To focus the outgoing beam of a laser measuring head, a plano-convex lens, 10 mm across and 2 mm thick at the rim, has to move 1 mm either way along the beam and then be locked. Its holder enters an aluminium block from the front, through an 11.5 mm bore whose first 9 mm are threaded M12 x 0.5, and an M3 set screw reaches it from the side 11.5 mm behind the block's front face; at mid-setting the lens's flat side lies 2 mm ahead of that face, looking back into the bore. The beam is 5.3 mm wide, a shutter stem 7 mm beside the axis ends 5.3 mm ahead of the face, another lens begins 10 mm from the axis, and 200 holders a year are each set once, during assembly.

Focusing calls for a fine, steady movement, so the barrel screws in by 0.5 mm a turn: two turns each way cover the range. It is turned from brass, which cuts a clean fine thread and does not seize in aluminium.

Behind the thread, a smooth 11.46 mm pilot, 7 mm long, centres the barrel with 0.04 mm of play. The set screw bears on this pilot at every setting, so it never crushes the thread.

The lens sits in a 10.1 mm seat, 2 mm deep, on a 1 mm shoulder round the 8 mm bore, which passes the 5.3 mm beam freely. The rim is 15 mm across and 3 mm thick. At mid-setting it stands 1 mm off the block, so it stops there at the inner end of travel; at the outer end it stays 0.3 mm short of the shutter stem. Four 1.5 mm holes round the rim take a pin for turning.

The part in CadQuery (millimetres):

```python
"""Lens barrel. The pilot centres it and takes the set screw; a pin in the rim turns it to focus.

z runs forward along the beam from the barrel's inner end; at mid-setting the block's front face lies at z = 14.
"""

import cadquery as cq

PLAY, BOND = 0.04, 0.1  # on the diameter of running and of glued fits
BARREL_D = 11.5
BARREL_L = 18
BARREL_BORE = 8
LENS_D = 10
LENS_SINK = 2
FOCUS_D = 12
FOCUS_NECK = 11.2
PILOT_L = 7
RIM_D, RIM_T, TOMMY_D = 15, 3, 1.5
NECK_L = 1.1

pilot, neck, rim = (BARREL_D - PLAY) / 2, FOCUS_NECK / 2, BARREL_L - RIM_T
part = (
    cq.Workplane("XZ")
    .polyline([(0, 0), (pilot, 0), (pilot, PILOT_L), (FOCUS_D / 2, PILOT_L), (FOCUS_D / 2, rim - NECK_L), (neck, rim - NECK_L), (neck, rim),
               (RIM_D / 2, rim), (RIM_D / 2, BARREL_L), (0, BARREL_L)])
    .close()
    .revolve(360, (0, 0, 0), (0, 1, 0))
    .faces(">Z")
    .workplane(origin=(0, 0, BARREL_L))
    .cboreHole(BARREL_BORE, LENS_D + BOND, LENS_SINK)
)

tommy_hole = (
    cq.Workplane("YZ", origin=(RIM_D / 2 - TOMMY_D, 0, BARREL_L - RIM_T / 2))
    .circle(TOMMY_D / 2)
    .extrude(2 * TOMMY_D)
)
for angle in (0, 90, 180, 270):
    part = part.cut(tommy_hole.rotate((0, 0, 0), (0, 0, 1), angle))

result = part
```
